The control electronics of a voltage regulator sit on a small board that is potted on its own, then stood on the main board with its open side down. A housing is needed that serves as the potting mould and stays on as the cover.

1. The small board is 51.2 x 24.8 x 1.6 mm, with its corners cut by 2.5 mm. In use its underside is 2.54 mm above the main board.
2. Parts on its inner face are up to 1.9 mm high and need at least 2 mm of potting over them.
3. The board must lie level in the upturned housing without being held.
4. From the housing's centre, neighbours start at 28.7 and 31.8 mm lengthwise, and at 14.5 mm crosswise.
5. Flame-retardant, -40 to +70 °C, 20,000 a year, straight-pull mould.

A plain open box does both jobs. It is 54.4 x 28 x 10 mm, moulded in flame-retardant PC-ABS and parted at its top edge. With 0.6° of draft inside and out, the walls run from 1.1 mm at the open rim to 1.3 mm near the top.

Four ribs, about 1 mm wide, run down the inside of the long walls and end 4.14 mm from the rim. In the upturned shell the board rests on their ends, overlapping each by about 1 mm. Its outer face then lies 2.54 mm below the rim, as the main board requires. The ribs stand clear of the board's cut corners, where air escapes during potting.

Between board and top there are 4.66 mm. Over parts 1.9 mm high, that leaves 2.8 mm of potting. Inside, the edge under the top is rounded to 0.6 mm.

CAD program (CadQuery, mm):

```python
"""Module shell."""

import cadquery as cq

FINE_DRAFT = 0.6
BOARD_T = 1.6
GRID = 2.54
MODULE_L = 54.4
MODULE_W = 28
MODULE_H = 10
MODULE_R, MODULE_EDGE = 0.8, 0.3  # upright corners, top edge
SHELL_WALL = 1.2
LEDGE = 2
CARD_L = 51.2


def module_block():
    """Drafted from the top edge, where the mould parts."""
    return (
        cq.Workplane("XY", origin=(0, 0, MODULE_H))
        .workplane(invert=True)
        .placeSketch(cq.Sketch().rect(MODULE_L, MODULE_W).vertices().fillet(MODULE_R))
        .extrude(MODULE_H, taper=FINE_DRAFT)
        .faces(">Z")
        .edges()
        .fillet(MODULE_EDGE)
    )


def module_room():
    """The shell's inside, with four ledges for the board."""
    room = (
        cq.Workplane("XY")
        .placeSketch(
            cq.Sketch()
            .rect(MODULE_L - 2 * SHELL_WALL, MODULE_W - 2 * SHELL_WALL)
            .vertices()
            .fillet(MODULE_R)
        )
        .extrude(MODULE_H - SHELL_WALL, taper=FINE_DRAFT)
        .faces(">Z")
        .edges()
        .fillet(SHELL_WALL / 2)
    )
    ledges = (
        cq.Workplane("XY", origin=(0, 0, MODULE_H - SHELL_WALL))
        .workplane(invert=True)
        .rarray(CARD_L - 6, MODULE_W - 2 * SHELL_WALL, 2, 2)
        .rect(1, LEDGE + 1)
        .extrude(MODULE_H - SHELL_WALL - GRID - BOARD_T, taper=FINE_DRAFT)
    )
    return room.cut(ledges)


result = module_block().cut(module_room())
```
